Final wheel of a servo, 180° travel, 2.26 N·m at peak with shocks from the road. Heights are from its underside.

It is driven by a hardened pinion 11 mm away, teeth from 0 to 4.7: 13 teeth, module 0.4, 20°, shift +0.25. Reduction must be about 3.2:1. Below that pinion, on the same axis, a 4.4 mm pinion of another stage reaches up to height 0. Another wheel turns overhead at 4.7. The case leaves a radius of 8.9 mm.

The wheel sits on a brass shaft with 26 teeth, module 0.3, turned to 7.93 mm. It also holds a 2.5 mm dowel, 6.1 mm from the axis, reaching 3.8 mm below it. The dowel points away from the pinion at mid-travel and hits end stops at ±95° with 370 N.

One per servo, 100,000 a year, in grease.

Forty-two teeth against 13 give 3.23:1. With −0.25 shift the wheel is 17.4 mm across, 0.2 mm inside the case's radius.

The teeth see 2.26 / 0.0084 = 269 N. Even at 4.2 mm width, the most that leaves 0.5 mm below the wheel overhead, the root reaches about 269 / (4.2 × 0.4) × 3 = 480 MPa. So the wheel is hobbed from 16MnCr5 and case-hardened.

The other stage's pinion ends level with the underside and only 0.1 mm outside the tips. A 0.3 mm chamfer under the teeth gives it room.

The dowel's hole is 2.52 mm, for bonding. It leaves 0.44 mm to the tooth roots, but the mesh never comes nearer to it than 85°, so those teeth carry no drive load. The bore has 26 broached teeth, 7.9 mm across, for a 0.03 mm press on the shaft.

The model, in build123d:

```python
"""Output gear. Its underside lies on z = 0."""

import math
from build123d import *

STAGES = [(0.3, 10, 50, 0.35, 0.03), (0.3, 12, 48, 0.35, 0.03), (0.3, 12, 48, 0.3, 0.015), (0.4, 13, 42, 0.25, 0.015)]
PRESSURE_ANGLE = 20
PINIONS = [(module, teeth, shift, backlash) for module, teeth, _, shift, backlash in STAGES]
WHEELS = [(module, teeth, -shift, backlash) for module, _, teeth, shift, backlash in STAGES]
STUBS = {1: PINIONS[1], 2: PINIONS[2], 3: PINIONS[3], 4: (0.3, 26, 0, 0)}  # the teeth that carry each wheel
STUB_D = {1: 3.8, 2: 3.8, 3: 5.4, 4: 7.9}  # broached bore of each wheel, over its teeth
STUB_PILOT = {1: 3.1, 2: 3.1, 3: 4.5, 4: 7.1}
OUT_FACE = 4.2
WHEEL_T = {1: 1, 2: 1.7, 3: 2.5, 4: OUT_FACE}  # thickness at the bore
STOP_RADIUS = 6.1
OUT_CHAMFER = 0.3  # under the output wheel's teeth, clear of the other stage's 4.4 mm pinion
STOP_HOLE = 2.52
UP = (Align.CENTER, Align.CENTER, Align.MIN)


def polar(radius, angle):
    return radius * math.cos(angle), radius * math.sin(angle)


def tip_d(gear):
    module, teeth, shift, _ = gear
    return module * (teeth + 2 + 2 * shift)


def flank(gear, across=None):
    """Radius and half angle of a tooth at its root, where its involute starts, half way up and at its tip."""
    module, teeth, shift, backlash = gear
    alpha, pitch = math.radians(PRESSURE_ANGLE), module * teeth / 2
    base, root, tip = pitch * math.cos(alpha), pitch + module * (shift - 1.25), (across or tip_d(gear)) / 2
    thick = module * (math.pi / 2 + 2 * shift * math.tan(alpha)) - backlash

    def half(radius):
        roll = math.acos(min(base / radius, 1))
        return thick / (2 * pitch) + math.tan(alpha) - alpha - math.tan(roll) + roll

    start = max(base, root)
    return [(r, half(r)) for r in (root, start, (start + tip) / 2, tip)]


def toothed(gear, across=None):
    """Outline of an involute spur gear with a tooth on +x; across cuts the teeth down to that diameter."""
    root, start, middle, tip = flank(gear, across)
    step = 2 * math.pi / gear[1]
    with BuildSketch() as outline:
        with BuildLine():
            for at in (k * step for k in range(gear[1])):
                for side in (-1, 1):
                    ThreePointArc(*(polar(r, at + side * a) for r, a in (start, middle, tip)))
                    if start[0] > root[0]:
                        Line(*(polar(r, at + side * a) for r, a in (root, start)))
                ThreePointArc(*(polar(tip[0], at + side * tip[1]) for side in (-1, 0, 1)))
                ThreePointArc(*(polar(root[0], at + a) for a in (root[1], step / 2, step - root[1])))
        make_face()
    return outline.sketch


def stub_bore(n):
    """The toothed bore of wheel n."""
    with BuildSketch() as bore:
        add(toothed(STUBS[n], STUB_D[n]))
        Circle(STUB_PILOT[n] / 2)
    return bore.sketch


def flat_wheel(n):
    with BuildPart() as wheel:
        extrude(toothed(WHEELS[n - 1]), WHEEL_T[n])
        extrude(stub_bore(n), WHEEL_T[n], mode=Mode.SUBTRACT)
    return wheel.part


with BuildPart() as gear:
    add(flat_wheel(4))
    with BuildSketch(Plane.XZ):
        tip = tip_d(WHEELS[3]) / 2
        Polygon((tip - OUT_CHAMFER, 0), (tip + OUT_CHAMFER, 0), (tip + OUT_CHAMFER, 2 * OUT_CHAMFER), align=None)
    revolve(axis=Axis.Z, mode=Mode.SUBTRACT)
    with Locations((-STOP_RADIUS, 0)):
        Cylinder(STOP_HOLE / 2, OUT_FACE, align=UP, mode=Mode.SUBTRACT)

result = gear.part
```
